Two of these carry the rear steering unit of a forklift behind its rear wall, one on each side; that makes 300 a year. The datum is the ground under the front axle, with y forward and z up.

The wall's face is at y = −1,114.7. A steering plate 25 mm thick fits between the pair at x = ±255, z = 420 to 445, and reaches back to y = −1,450. It brings in up to 15.5 kN upward from the wheels at y = −1,357, shared by both cheeks.

On top, at z = 594, sits the bridge that holds the steering motor. It takes M8 screws at y = −1,310 and −1,404 and an 8 mm dowel at −1,357, which keeps the gears in mesh. A thin guard closes the rear at y = −1,446 with M6 at z = 470 and 560.

The wheels sweep a radius of 240 about the steering axis, and the counterweight's ribs begin at x = ±280. Spray reaches everything here.

The cheek is a bracket standing on edge, so flat plate is its natural form: S355, 15.9 mm thick, plasma-cut. It fills x = 255 to 271, which leaves 15 mm to the swept wheels and 9 to the counterweight.

The thickness comes from the edges. An M8 thread in the top edge keeps almost 4 mm of steel on each side. Strength is no issue: half of 15.5 kN on a 242 mm lever is 1.9 kN m, and the 459 mm deep root sees about 3 MPa. That depth also gives a long weld to the wall.

Bending fades toward the rear, so the lower edge slopes up from z = 135 to 395.

Welding would pull a finished dowel hole out of place. It is reamed afterwards, to 7.99 mm for a press fit. The M8 holes are threaded 17 deep, the M6 ones 11.

The model, in build123d:

```python
"""Cheek, drawn lying flat: x here is the truck's y, y is its height z, and the thickness runs along z.

So LEFT points to the truck's rear and FRONT points up. z = 0 is the face at x = 255 on the right, and the one at x = -270.88 on the left.
"""

from build123d import *

def grid(us, vs):
    return [(u, v) for u in us for v in vs]


T13 = 12.7
T16 = 15.88
EDGE_BREAK = 0.3  # on the cut and sawn edges that a hand meets
PITCH = {3: 0.5, 4: 0.7, 5: 0.8, 6: 1, 8: 1.25, 10: 1.5, 12: 1.75, 14: 2, 16: 2, 24: 3}
WHEELBASE = 1357
SILL_Z = 135
REAR_WALL_Y = -1102
REAR_FACE_Y = REAR_WALL_Y - T13
CHEEK_X = 255
BRIDGE_Z = 594
BRIDGE_SCREW_Y = (-1310, -1404)
CHEEK_BACK_Y, GEAR_GUARD_SCREWS = -1446, grid((-CHEEK_X - T16 / 2, CHEEK_X + T16 / 2), (470, 560))
DOWEL_SEAT = 7.99
CUT = Mode.SUBTRACT
LEFT = (-1, 0, 0)
FRONT = (0, 1, 0)


def outline(points, plane=Plane.XY):
    """A closed sketch through (u, v) or (u, v, corner radius)."""
    turn = sum(a[0] * b[1] - b[0] * a[1] for a, b in zip(points, points[1:] + points[:1]))
    with BuildSketch(plane) as sketch:
        Polygon(*[p[:2] for p in (points if turn > 0 else points[::-1])], align=None)
        for u, v, radius in (p for p in points if len(p) == 3 and p[2]):
            fillet(sketch.vertices().sort_by_distance((u, v, 0))[0], radius)
    return sketch.sketch


def facing(point, way):
    """A place whose z points the given way: out of a hole, or toward a screw's head."""
    return Plane(point, z_dir=way).location


def blind(d, depth, places):
    """Drilled holes that end in the drill's point."""
    with Locations(*places):
        add(Solid.revolve(Face(Wire.make_polygon([(0, 0, 0), (d / 2, 0, 0), (d / 2, 0, -depth), (0, 0, -depth - 0.3 * d)])), 360, Axis.Z), mode=CUT)


def tapped(size, depth, places, pitch=None):
    """Blind tapped holes, drilled two pitches deeper than the thread."""
    pitch = pitch or PITCH[size]
    blind(round(size - pitch + 0.01, 1), depth + 2 * pitch, places)
    with Locations(*places):
        Cylinder(size / 2, depth, align=(Align.CENTER, Align.CENTER, Align.MAX), mode=CUT)


def dress(piece, axis=Axis.Z, circles=False):
    """Breaks the edges round the first and the last flat face along an axis: both faces of a plate, both ends of a sawn length."""
    faces = piece.faces().filter_by(GeomType.PLANE).sort_by(axis)
    chamfer([edge for face in (faces[0], faces[-1]) for edge in face.edges() if circles or not edge.is_closed], EDGE_BREAK)


with BuildPart() as part:
    extrude(outline([(REAR_FACE_Y, SILL_Z), (-1160, SILL_Z, 20), (CHEEK_BACK_Y, 395, 30), (CHEEK_BACK_Y, BRIDGE_Z), (REAR_FACE_Y, BRIDGE_Z)]), T16)
    tapped(6, 11, [facing((CHEEK_BACK_Y, z, T16 / 2), LEFT) for _, z in GEAR_GUARD_SCREWS[:2]])
    tapped(8, 17, [facing((y, BRIDGE_Z, T16 / 2), FRONT) for y in BRIDGE_SCREW_Y])
    blind(DOWEL_SEAT, 14, [facing((-WHEELBASE, BRIDGE_Z, T16 / 2), FRONT)])
    dress(part)

result = part.part
```
